A drive wheel under a factory vehicle is steered through 137° each way by a geared motor. This part is the large wheel of the last stage. 200 a year.

Datum: the steering axis and the hub's seat.

- The pinion has 22 teeth of module 2, on an axis 110 mm away. An encoder's wheel with 44 teeth runs 132 mm away, 150° round from the pinion.
- The hub has a 49.97 mm spigot, four M5 screws on a 65 mm circle, and two 6 mm dowels opposite each other on 63 mm, at 45° to the screws.
- Torque: 65 N m in use, 190 at peak.
- A cable drum sits on top, with two M4 screws on a 60 mm circle, at right angles to the dowels.
- Only 12 mm of height is free: a fixed plate lies 1 mm under the seat and a fixed tray above.
- Greased, indoors.

The centre distances settle the teeth: 110 mm with 22 teeth of module 2 means 88, and 132 mm with 44 agrees. Pinion and encoder stand far apart, and each sweeps 274° of the rim, so the teeth go all the way round.

The width is 10 mm, which leaves 1 mm above and below. Peak torque puts 190 / 0.088 = 2,160 N on a tooth, about 245 MPa at its root. C45 bears that for short peaks; 65 N m gives 84 MPa. The flanks are the weak spot: the pinion presses on them with about 1,030 MPa at peak and 600 in use, and unhardened C45 bears at most about 900 briefly and 550 for long. So the teeth are induction hardened to 50 HRC, which bears over 1,000 for long.

The 50 mm bore alone centres the gear. The dowels carry the torque, about 3 kN each at peak, in radial slots of 7 × 6.05 mm. They have only 0.04 mm of play sideways and are free outward, so they do not fight the bore.

The M5 heads are sunk 5 mm to lie flush under the drum. A sawn disc is turned, drilled and slotted, then hobbed, and its teeth are induction hardened last.

The model, in CadQuery:

```python
"""Steering gear."""

import math
import cadquery as cq

GEAR_DOWEL_PCD = 63
DOWEL_SLOT, GEAR_DOWEL_ANGLE = (7, 6.05), 45  # the gear is centred by its bore alone, and takes its dowels in radial slots
SLEW_PCD = (65, 105)
MODULE = 2
GEAR_TEETH = 88
BACKLASH = 0.12
GEAR_W = 10
GEAR_SUNK = 5
GEAR_SEAT = 50
LOOP_DRUM_SCREWS = (60, 2, 135)
CLEAR = {3: 3.4, 4: 4.5, 5: 5.5, 6: 6.6, 8: 9, 10: 11}
COUNTERBORE = {4: 8, 5: 10, 6: 11, 8: 15}


def ring(pcd, count, start=0):
    """Points on a bolt circle."""
    return [(pcd / 2 * math.cos(a), pcd / 2 * math.sin(a)) for a in (math.radians(start + 360 * k / count) for k in range(count))]


def spur(teeth):
    """An involute spur gear of 20 degrees, with a tooth on +x."""
    pitch_r, pressure = MODULE * teeth / 2, math.radians(20)
    base, root, tip = pitch_r * math.cos(pressure), pitch_r - 1.25 * MODULE, pitch_r + MODULE
    involute = lambda r: math.tan(a := math.acos(min(base / r, 1))) - a
    half = lambda r: (math.pi * MODULE / 2 - BACKLASH) / (2 * pitch_r) + involute(pitch_r) - involute(r)
    foot = max(base, root + 0.3 * MODULE)
    middle = (foot + tip) / 2
    at = lambda r, a: (r * math.cos(a), r * math.sin(a))
    toe = half(foot) + 0.18 * MODULE / root
    outline = cq.Workplane("XY").moveTo(*at(root, -toe))
    for k in range(teeth):
        turn = 2 * math.pi * k / teeth
        if k:
            outline = outline.lineTo(*at(root, turn - toe))
        outline = (
            outline.lineTo(*at(foot, turn - half(foot)))
            .threePointArc(at(middle, turn - half(middle)), at(tip, turn - half(tip)))
            .threePointArc(at(tip, turn), at(tip, turn + half(tip)))
            .threePointArc(at(middle, turn + half(middle)), at(foot, turn + half(foot)))
            .lineTo(*at(root, turn + toe))
        )
    return outline.close()


teeth = spur(GEAR_TEETH)  # induction hardened to 50 HRC, for the pressure on their flanks
gear = (
    teeth.extrude(GEAR_W)
    .cut(cq.Workplane("XY").circle(GEAR_SEAT / 2).extrude(GEAR_W))
    .edges(cq.selectors.NearestToPointSelector((0, 0, 0)))
    .chamfer(0.8)
)
gear = (
    gear.faces(">Z")
    .workplane(origin=(0, 0, 0))
    .pushPoints(ring(SLEW_PCD[0], 4))
    .cboreHole(CLEAR[5], COUNTERBORE[5], GEAR_SUNK)
)
gear = (
    gear.faces(">Z")
    .workplane(origin=(0, 0, 0))
    .pushPoints(ring(*LOOP_DRUM_SCREWS))
    .hole(4)
)
slots = (
    cq.Workplane("XY")
    .polarArray(GEAR_DOWEL_PCD / 2, GEAR_DOWEL_ANGLE, 360, 2)
    .slot2D(*DOWEL_SLOT)
    .extrude(GEAR_W)
)

result = gear.cut(slots)
```
